This plate closes the right end of a sweeping brush's hood and carries that end of the brush shaft; a cleaner takes it off by hand every day to draw the brush out. From the brush axis (x rearward) and the floor (z up), the hood's end face spans x −34 to 34 and z 12 to 64 with M4 threads at x ±27.5, z 55.5; the shaft, at z 28, turns at 1,500 rpm in a flanged 608 bearing, 22 mm across with a 5.5 mm body, whose flange faces the brush, and a litter drawer is pulled out past the plate at x 37.6 and beyond, between z 9.5 and 48. If the brush meets a threshold, 185 N push rearward at the shaft. It works among water and grit, and 1,500 are made a year.

Everything here lies in one plane, so a flat plate is enough: 5052 aluminium, laser-cut, with the bearing seat reamed afterwards and the whole anodised against water and grit. It is 6 mm thick, which takes the bearing's 5.5 mm body in full. The 21.99 mm seat holds the outer ring tight, so the bearing comes off with the plate and the shaft slides out of it.

Two 4.3 mm holes take hand screws. The threshold load acts 27.5 mm below them: each screw sees 92 N along and 185 × 27.5/55 = 92 N across, together 131 N. On a 4 mm screw in 6 mm of plate that is 5.5 MPa.

The lower edge reaches down to 6.5 mm above the floor, past the hood's own edge at 12, to keep litter in. The rear edge stops at x 37, which leaves the drawer 0.6 mm to pass.

CAD program (OpenSCAD, mm):

```openscad
// Brush idle plate, drawn flat: x runs rearward from the brush axis, y up from the floor, z from the outer face to the hood.

$fn = 96;

HOOD_TOP = 64;
PLATE_T = 6;
SEAT_D = 21.99;
BRUSH_D = 56;
BRUSH_Z = BRUSH_D / 2;
DRY_THUMBS = [[-27.5, 55.5], [27.5, 55.5]];

corners = [
    [-44, 22, 2], [-38, 6.5, 2], [37, 6.5, 2], [37, 26, 2],
    [35, 32, 4], [35, HOOD_TOP, 4], [-35, HOOD_TOP, 4], [-35, 32, 4]
];
holes = [[SEAT_D, [[0, BRUSH_Z]]], [4.3, DRY_THUMBS]];
eps = 0.01;

function xy(c) = [c[0], c[1]];
function unit(v) = v / norm(v);

// The arc that rounds the corner here, from the side of before to the side of after.
function arc(before, here, after, steps = 16) =
    let (
        p = xy(here),
        r = here[2],
        a = unit(xy(before) - p),
        b = unit(xy(after) - p),
        half = acos(max(-1, min(1, a * b))) / 2,
        centre = p + unit(a + b) * r / sin(half),
        start = p + a * r / tan(half) - centre,
        from = atan2(start[1], start[0]),
        sweep = sign(cross(b, a)) * (180 - 2 * half)
    )
    [for (i = [0:steps])
        let (t = from + sweep * i / steps)
        centre + r * [cos(t), sin(t)]];

// A closed outline through corners [u, v, radius].
module rounded(corners) {
    n = len(corners);
    polygon([
        for (i = [0:n - 1])
            each arc(corners[(i + n - 1) % n], corners[i], corners[(i + 1) % n])
    ]);
}

module plate() {
    difference() {
        linear_extrude(PLATE_T)
            rounded(corners);
        for (hole = holes, place = hole[1])
            translate([place[0], place[1], -eps])
                cylinder(d = hole[0], h = PLATE_T + 2 * eps);
    }
}

plate();
```
